- A balance's draught housing must come off with a single screw from the front, for cleaning. This part, inside the housing, receives that screw.
- Datum: top of the deck z = 0, inner face of the housing's front wall y = 0 (rearward positive), screw axis x = 0.
- Deck: 6 mm plate, reachable from below during assembly.
- Housing front wall: 8 mm thick, with a 3.4 mm hole at z = 12.
- The balance's delicate pan carrier begins at y = 12 and must never be touched.
- Housing ceiling at z = 39.
- Load: an operator tugging at the housing, about 20 N. The screw is used at every cleaning.
- Laboratory air with occasional spills. 60 a year.

This is a threaded block and nothing more, so it is sawn from 6061 flat bar, drilled and tapped in a jig, tumbled and anodised.

- It is 8 mm thick. It touches the front wall and still stays 4 mm away from the pan carrier.
- The front screw's M3 thread goes right through at z = 12. An M3 x 14 screw passes the 8 mm wall and holds over 6 mm, two diameters, which suits a thread that is used often.
- Two M3 threads in the underside, 14 mm apart, hold the bar from below the deck and stop it turning when the front screw is tightened. They are 8 mm deep and stand either side of the cross hole, so the drillings do not meet.
- A length of 22 mm leaves metal round these two threads. The height is 20 mm.

CAD program (CadQuery, mm):

```python
"""Housing bar. The origin is the middle of its underside, on the deck and 4 mm behind the front wall's inner face."""

import cadquery as cq

HOUSING_SCREW = (-8, 12)  # frees the housing; its place from the balance's middle, not used here, and its height above the deck
BAR_L, BAR_T, BAR_H, BAR_SCREWS = 22, 8, 20, [(-7, 0), (7, 0)]  # stands on the deck behind the front wall, and takes that screw
PITCH = {2.5: 0.45, 3: 0.5, 4: 0.7, 5: 0.8, 6: 1, 10: 1.5}


def tapped(spots, d, depth):
    """A blind thread, drilled four pitches deeper."""
    return spots.cboreHole(round(d - PITCH[d], 2), d, depth, depth=depth + 4 * PITCH[d])


bar = cq.Workplane("XY").box(BAR_L, BAR_T, BAR_H, centered=(True, True, False))
bar = tapped(bar.faces("<Z").workplane(origin=(0, 0, 0)).pushPoints(BAR_SCREWS), 3, 8)
bar = bar.faces("<Y").workplane(origin=(0, 0, HOUSING_SCREW[1])).hole(3)

result = bar
```
